The door of a vacuum chamber swings on two hinges. This is the fixed half, on the flat aluminium panel beside the door. Distances are from the hinge pin's middle.

- The pin is 6 mm thick, 45 mm long, upright and 15 mm in front of the panel. It stays still while the door's leaf turns on it.
- The leaf's knuckle is 28 mm long and 8 mm in radius.
- At 110° the leaf's heel, 8.5 mm from the pin's axis, must land on this part and stop the door.
- The door's edge is 15 mm to one side, the panel's edge 20 mm to the other. Above and below, 85 mm is free.
- The panel is 12 mm thick and takes blind threads.
- Load: the 4 kg door, and a push of 50 N on its open edge, 247 mm from the pin, shared by both hinges.
- Laboratory air, wiped with solvents. 60 pieces a year.

The hard case is someone pushing the open door against its stop. Each hinge then takes 50 x 247 / 2 = 6.2 N m. The foot is 24 mm wide, as much as fits beside the door with 3 mm to spare, and over half that width the push pulls on the two M5 screws with 515 N.

The screws sit 29 mm above and below the middle, just beyond the lugs, where a key reaches them. From there the 4 mm foot bends with 257 x 7 / (24 x 4² / 6) = 28 MPa, which is little for 304. The foot tapers toward each screw.

Two lugs, 7.9 mm thick, hold the pin by a press fit in 5.98 mm holes. The gap between them is 28.2 mm, so the knuckle has 0.1 mm at each end. Its floor lies 8.5 mm behind the pin, exactly where the heel lands, and clears the turning knuckle by 0.5 mm.

I mill it from solid stainless steel, which needs no coating in the pin holes.

The model, in CadQuery:

```python
"""Hinge base. The origin is on the panel's face, 15 mm behind the pin's middle; y runs up along the pin, z out of the panel."""

import cadquery as cq

CLEAR = {2.5: 2.9, 3: 3.4, 4: 4.5, 5: 5.5, 6: 6.6, 8: 9}
TIGHT = 0.02
HINGE_OUT = 15
HINGE_T = 4
KNUCKLE_H = 28
HINGE_SCREWS = [(0, -29), (0, 29)]
KNUCKLE_R = 8
HINGE_H = 44
HEEL = 8.5
ALONG_Y = "XZ"  # sketch x, y = x, z; heights run toward -y

lug, seat = HINGE_H / 2, KNUCKLE_H / 2 + 0.1

plate = (
    cq.Workplane("XY")
    .polyline([(-12, -lug), (0, -2 * lug), (12, -lug), (12, lug), (0, 2 * lug), (-12, lug)])
    .close()
    .extrude(HINGE_T)
    .edges("|Z and (<X or >X)")
    .fillet(6)
    .edges("|Z and (<Y or >Y)")
    .fillet(6.5)
)

knuckle = (
    cq.Workplane(ALONG_Y)
    .moveTo(-KNUCKLE_R, HINGE_T)
    .lineTo(KNUCKLE_R, HINGE_T)
    .lineTo(KNUCKLE_R, HINGE_OUT)
    .threePointArc((0, HINGE_OUT + KNUCKLE_R), (-KNUCKLE_R, HINGE_OUT))
    .close()
    .extrude(lug, both=True)
)

gap = (
    cq.Workplane("XY", origin=(0, 0, HINGE_OUT - HEEL))
    .rect(24, 2 * seat)
    .extrude(HEEL + KNUCKLE_R)
)

pin = (
    cq.Workplane(ALONG_Y)
    .moveTo(0, HINGE_OUT)
    .circle((6 - TIGHT) / 2)
    .extrude(lug, both=True)
)

screws = (
    cq.Workplane("XY")
    .pushPoints(HINGE_SCREWS)
    .circle(CLEAR[5] / 2)
    .extrude(HINGE_T)
)

result = plate.union(knuckle).cut(gap).cut(pin).cut(screws)
```
